When an indoor robot of about 130 kg nudges a door frame at up to 1 m/s, the lower lip of its thin steel skirt must not fold inward; this part backs that lip round the whole nose. It stands on a 5 mm floor plate whose edge has sides 564 mm apart, 81 mm corner radii and a front 398 mm ahead of the wheel axis, flat for the middle 120 mm and then curving at a 596 mm radius into facets that fall back by 6 degrees; beside each front castor's opening the plate narrows to 6 mm. The lip's inner face runs 2.5 mm outside that edge, up to 33 mm above the plate, a plastic cover leaves 30 mm of height, and 200 are needed a year.

The lip needs something stiff close behind it along a curved path, and the floor plate's edge already has that path. So the rail is a strip on edge, 3 mm thick and 27 mm high, laser-cut from S235, rolled to the outline and welded to the plate.

Its outer face is flush with the plate's edge. The skirt can therefore give 2.5 mm before it meets steel, and normally the two don't touch or rattle. The height covers most of the 33 mm lip and keeps 3 mm below the plastic cover.

The rail starts 120 mm ahead of the wheel axis and runs round the nose to the same point on the other side. On the way it passes both castor openings, where only 6 mm of plate is left, and gives that narrow neck an upright rib.

A knock at full speed carries about 65 J, so a bump test has to show how much of it the lip and rail survive.

The part in build123d (millimetres):

```python
"""Bumper rail. Stands on the floor plate's edge, and takes a knock on the skirt's thin lip."""

import math
from functools import cache
from build123d import *

HALF_L, HALF_W, CORNER_R = 402, 286, 85
NOSE_FLAT, BOW_R, BOW = 60, 600, 6  # the front is flat in the middle and falls back by BOW degrees
FLOOR_IN = 4
RAIL_T, RAIL_H, RAIL_START = 3, 27, 120


def cos(a):
    return math.cos(math.radians(a))


def tan(a):
    return math.tan(math.radians(a))


def span(x0, x1, y0, y1, r=0):
    """A rectangle by its edges."""
    with BuildSketch(mode=Mode.PRIVATE) as s:
        with Locations(((x0 + x1) / 2, (y0 + y1) / 2)):
            RectangleRounded(abs(x1 - x0), abs(y1 - y0), r) if r else Rectangle(abs(x1 - x0), abs(y1 - y0))
    return s.sketch


def facet_x(y, inset=0):
    """x of the front's slanted facet at y."""
    return HALF_L - inset / cos(BOW) - (abs(y) - NOSE_FLAT - BOW_R * tan(BOW / 2)) * tan(BOW)


def plan_corners(inset):
    """Corners and radii of the left half of the plan, from the front back."""
    return ([(HALF_L - inset, NOSE_FLAT + (BOW_R - inset) * tan(BOW / 2)), (facet_x(HALF_W - inset, inset), HALF_W - inset), (inset - HALF_L, HALF_W - inset)],
            [BOW_R - inset, CORNER_R - inset, CORNER_R - inset])


@cache
def plan(inset=0):
    """The outline of the base, moved in by inset."""
    left, radii = plan_corners(inset)
    rear = (inset - HALF_L, 0)
    with BuildSketch(mode=Mode.PRIVATE) as s:
        with BuildLine():
            FilletPolyline(rear, *[(x, -y) for x, y in left[::-1]], *left, (inset - HALF_L, 1), radius=radii[::-1] + radii)
            Line((inset - HALF_L, 1), rear)
        make_face()
    return s.sketch


with BuildPart() as p:
    with BuildSketch():
        add(plan(FLOOR_IN))
        add(plan(FLOOR_IN + RAIL_T), mode=Mode.SUBTRACT)
        add(span(RAIL_START, HALF_L, -HALF_W, HALF_W), mode=Mode.INTERSECT)
    extrude(amount=RAIL_H)

result = p.part
```
